This cover closes a bay with a keypad socket and two lamps on a motor drive's front. In mm: x from the middle, y forward from the bay's floor, z from the sill's middle.

- Room: 70 wide (64 at the sill, which rises 1.8 toward the sides), up to a brow at z 100.6 that falls 2.3 toward the sides; front flush at y 20, bowed R250.
- Sill sockets 6.4 × 2.2, 2 deep, at x ±18, y 12. The cover swings 12° forward, then lifts out.
- Brow ribs at x ±5 end at y 17.4, for a catch; those at x ±18 end at y 12. A notch 6 wide admits a blade.
- Floor keys: outer faces x ±32.7, z 87 to 93.
- Socket 16 × 16 at x 6, z 68, standing 4 proud.
- Two light guides, 3.4 thick, at z 11.4 and 17.4; their collars, 5.2 across, seat at y 14 and are welded on by ultrasound.
- Catch force 10 to 30 N.
- 50,000 a year.

An installer opens this cover by hand, so it needs neither hinge pin nor screw. It is a 1.8 mm shell, injection-moulded in PC-ABS V0, which is tough enough for a snap.

Two lugs stand in the sill's sockets, and the cover rocks on them. Pads under the brow's outer ribs leave only 0.2 mm, so the lugs can't rise out while the cover is shut.

The catch is a tongue cut from the top wall, 14 mm wide and 13.3 mm long, that bites 1.1 mm behind the brow's ribs. With a modulus of 2,400 MPa it takes 3 × 2,400 × 6.8 × 1.1 / 13.3³ = 23 N to press it clear. A rib about 1.5 mm beneath stops it from being bent much further. The slits weaken the top wall, so a rib stands on each side of them.

Two finger coves leave a ridge about 48 mm wide to grip. The light guides stand in the 3.6 mm holes of a shared boss, and their collars are welded to its rear.

The part in CadQuery (millimetres):

```python
"""Panel cover, in the drive's own axes: y runs backward, with the bay's floor at -141, and z runs up, with the sill's middle at 73.1."""

import math
import cadquery as cq

WIDTH, DEPTH, HEIGHT = 70, 161, 200
HALF = WIDTH / 2
FACE_RADIUS = 250  # bow of the front
WALL, RIB = 2, 1.4
DRAFT, LONG_DRAFT = 1, 0.5
PLAY, CLEARANCE = 0.2, 0.5  # between faces that fit, and between those that only pass
LAND, RAMP = 0.6, 3  # flat of the barb, and length of the cut for the blade's seat, which runs out on the barb's slope after 1.4
ROOT = 0.5
BAY_Y = -141  # floor of the panel bay
KEEPER_Y = -158.4
BROW_Z = 173.7
BROW_ARCH = 2.3
NOTCH_WIDTH = 6
PANEL_HALF, PANEL_FOOT_HALF, PANEL_SIDE_RADIUS = 34.8, 30.4, 1050
PANEL_ZS, PANEL_FOOT_RISE, PANEL_WALL, PANEL_EDGE = (74.2, 172.7), 1.7, 1.8, 1.5
COVE_X, COVE_Y, COVE_Z, COVE_RADIUS, COVE_DRAFT = 24.5, -148.5, 107, 6, 3
NAIL_SCOOP = (7, 0.7)
LAMP_ZS = (90.5, 84.5)
LAMP_HOLE = 3.6
LUG_X = 18
LUG_WIDTH = 6
PIVOT_Y = -153
PIVOT_Z = 72.8
TONGUE_WIDTH, TONGUE_ROOT_Y, TONGUE_RAMP, TONGUE_BARB, SLIT, SLIT_DEPTH = 14, -145, 5.5, 1.1, 1, 2.5
TONGUE_RIB_X, TONGUE_RIB_HEIGHTS = 9.2, (3, 10)  # a rib on each side of the catch stiffens its root
TONGUE_STOP_Y, TONGUE_STOP_ZS = -156.8, (164, 169.1)  # rib that limits the catch's travel
GUIDE_SEAT_Y = -155
GUIDE_BOSS, GUIDE_WAIST, GUIDE_ROOT = 5.6, 0.5, 0.4  # the light guides' twin boss and its radii
LAMPS = [(0, z) for z in LAMP_ZS]
SIDES = (-1, 1)


def front(y):
    """The plane at y that looks forward; its coordinates are x and z."""
    return cq.Workplane("XZ", origin=(0, y, 0))


def level(z):
    """The plane at z that looks up; its coordinates are x and y."""
    return cq.Workplane("XY", origin=(0, 0, z))


def span(middle, size):
    return middle - size / 2, middle + size / 2


def lean(length, angle=LONG_DRAFT):
    return length * math.tan(math.radians(angle))


def patch(plane, us, vs):
    """Rectangle between two pairs of limits."""
    return plane.moveTo(sum(us) / 2, sum(vs) / 2).rect(us[1] - us[0], vs[1] - vs[0])


def drafted(plane, us, vs, amount, angle):
    """Extrudes a rectangle with draft; at a positive angle it narrows as it goes."""
    inset = lean(abs(amount), angle)
    start = patch(plane, us, vs)
    end = patch(plane.workplane(offset=amount), (us[0] + inset, us[1] - inset), (vs[0] + inset, vs[1] - inset))
    return cq.Workplane(obj=cq.Solid.makeLoft([start.val(), end.val()], True))


def is_crease(edge, shape):
    """Whether two faces meet at an angle along the edge."""
    middle = edge.positionAt(0.5)
    normals = [face.normalAt(middle) for face in edge.ancestors(shape, "Face").Faces()]
    return normals[0].cross(normals[-1]).Length > 0.5


def scoop(z, size):
    """What a finger scoop takes off an upper edge of the front, at 45 degrees."""
    width, depth = size
    radius = width**2 / (8 * depth) + depth / 2
    plane = cq.Plane(origin=(0, -DEPTH, z), xDir=(0, -1, 1), normal=(0, 1, 1))
    return cq.Workplane(plane).moveTo(radius - depth, 0).circle(radius).extrude(WALL, both=True)


def bow(inset=0):
    """All that lies behind the bowed front."""
    corner = -DEPTH + inset + FACE_RADIUS - math.sqrt(FACE_RADIUS**2 - WIDTH**2)
    return (
        cq.Workplane("XY")
        .moveTo(-WIDTH, corner)
        .lineTo(-WIDTH, WALL)
        .lineTo(WIDTH, WALL)
        .lineTo(WIDTH, corner)
        .threePointArc((0, -DEPTH + inset), (-WIDTH, corner))
        .close()
        .extrude(HEIGHT)
    )


def panel_outline(y, inset):
    """Outline of the panel cover: arched above and below, its sides drawing in toward the foot."""
    low, high = PANEL_ZS[0] + inset, PANEL_ZS[1] - inset
    foot, head = (PANEL_FOOT_HALF - inset, low + PANEL_FOOT_RISE), (PANEL_HALF - inset, high - BROW_ARCH)
    return (
        front(y)
        .moveTo(-foot[0], foot[1])
        .threePointArc((0, low), foot)
        .radiusArc(head, -PANEL_SIDE_RADIUS)
        .threePointArc((0, high), (-head[0], head[1]))
        .radiusArc((-foot[0], foot[1]), -PANEL_SIDE_RADIUS)
        .close()
        .val()
    )


def cove(inset):
    """What the right finger cove takes out of the panel cover."""
    form = drafted(front(COVE_Y + inset), (COVE_X - inset, WIDTH), (COVE_Z - inset, HEIGHT), HALF, -COVE_DRAFT)
    return form.edges("not <Y").fillet(COVE_RADIUS + inset)


def panel_body(inset):
    """The panel cover as a solid; with an inset, the room inside it."""
    rear_y = BAY_Y - PLAY / 2
    outlines = [panel_outline(rear_y, inset), panel_outline(-DEPTH - 1, inset + lean(DEPTH + 1 + rear_y, DRAFT))]
    hollow = cove(inset)
    body = (
        cq.Workplane(obj=cq.Solid.makeLoft(outlines, True))
        .intersect(bow(inset))
        .cut(hollow)
        .cut(hollow.mirror("YZ"))
    )
    shape = body.val()
    edges = [edge for edge in body.edges().vals() if edge.Center().y < BAY_Y - 1 and is_crease(edge, shape)]
    return body.newObject(edges).fillet(ROOT if inset else PANEL_EDGE)


def guide_outline(y, growth):
    """Outline of the light guides' boss: two discs joined by a rounded waist."""
    high, low = LAMP_ZS
    middle, half = (high + low) / 2, (high - low) / 2
    radius, waist = GUIDE_BOSS / 2 + growth, GUIDE_WAIST - growth
    reach = radius + waist
    waist_x = math.sqrt(reach**2 - half**2)
    u, v = waist_x * radius / reach, half * radius / reach
    return (
        front(y)
        .moveTo(-u, high - v)
        .threePointArc((0, high + radius), (u, high - v))
        .threePointArc((waist_x - waist, middle), (u, low + v))
        .threePointArc((0, low - radius), (-u, low + v))
        .threePointArc((waist - waist_x, middle), (-u, high - v))
        .close()
        .val()
    )


top, tip_y = PANEL_ZS[1], KEEPER_Y + PLAY / 2
cover = panel_body(0).cut(panel_body(PANEL_WALL)).cut(scoop(top - PANEL_EDGE / 2, NAIL_SCOOP))

# Indicator holes; the light guides stand in their boss from behind
boss_depth = DEPTH + GUIDE_SEAT_Y - PANEL_WALL / 2
boss = cq.Solid.makeLoft(
    [guide_outline(GUIDE_SEAT_Y, 0), guide_outline(GUIDE_SEAT_Y - boss_depth, lean(boss_depth))], True
)
boss_root = cq.selectors.BoxSelector(
    (-GUIDE_BOSS, -DEPTH, LAMP_ZS[1] - GUIDE_BOSS),
    (GUIDE_BOSS, PANEL_WALL - DEPTH + 1, LAMP_ZS[0] + GUIDE_BOSS),
)
cover = cover.union(cq.Workplane(obj=boss)).edges(boss_root).fillet(GUIDE_ROOT)
cover = cover.cut(front(GUIDE_SEAT_Y).pushPoints(LAMPS).circle(LAMP_HOLE / 2).extrude(DEPTH))

# Sprung catch in the top wall with a seat for the blade, its stop and the ribs beside it
inner, outer, slit_y = TONGUE_WIDTH / 2, TONGUE_WIDTH / 2 + SLIT, tip_y - SLIT - PLAY / 2
slit = (
    level(top)
    .polyline([
        (-outer, slit_y), (outer, slit_y), (outer, TONGUE_ROOT_Y), (inner, TONGUE_ROOT_Y),
        (inner, tip_y), (-inner, tip_y), (-inner, TONGUE_ROOT_Y), (-outer, TONGUE_ROOT_Y),
    ])
    .close()
    .extrude(-SLIT_DEPTH)
    .edges("|Z")
    .edges("<Y or >Y")
    .fillet(2 * PLAY)
)
barb_z = BROW_Z + TONGUE_BARB
barb = (
    cq.Workplane("YZ")
    .polyline([(tip_y, top - 1), (tip_y, barb_z), (tip_y + LAND, barb_z), (tip_y + TONGUE_RAMP, top - 1)])
    .close()
    .extrude(TONGUE_WIDTH / 2, both=True)
)
notch = patch(level(barb_z), span(0, NOTCH_WIDTH), (tip_y, tip_y + RAMP)).extrude(-ROOT)
stop = drafted(
    front(TONGUE_STOP_Y), span(0, SLIT), TONGUE_STOP_ZS, DEPTH + TONGUE_STOP_Y - PANEL_WALL / 2, -LONG_DRAFT
)
cover = cover.cut(slit).union(barb).cut(notch).union(stop)
rib_z, rib_ys = top - PANEL_WALL + ROOT, (BAY_Y - CLEARANCE, PANEL_WALL - DEPTH)
for hand in SIDES:
    sections = [
        patch(
            front(y),
            span(hand * TONGUE_RIB_X, RIB - 2 * lean(y - rib_ys[1])),
            (rib_z - height, rib_z - lean(rib_ys[0] - y, DRAFT)),
        ).val()
        for y, height in zip(rib_ys, TONGUE_RIB_HEIGHTS)
    ]
    cover = cover.union(cq.Workplane(obj=cq.Solid.makeLoft(sections, True)))

# Lugs that stand in the sill, and pads under the brow's ribs that keep them there
pad_z = BROW_Z - BROW_ARCH * ((LUG_X + WALL / 2) / HALF) ** 2 - PLAY
lug_z = PANEL_ZS[0] - PLAY
for hand in SIDES:
    pad = drafted(level(pad_z), span(hand * LUG_X, WALL), (PIVOT_Y - RIB, PIVOT_Y), -RIB, -DRAFT)
    lug = (
        cq.Workplane("YZ", origin=(hand * LUG_X, PIVOT_Y, lug_z))
        .slot2D(2 * (lug_z - PIVOT_Z) + PANEL_WALL, PANEL_WALL, 90)
        .extrude(LUG_WIDTH / 2, both=True)
    )
    cover = cover.union(pad).union(lug)

result = cover
```
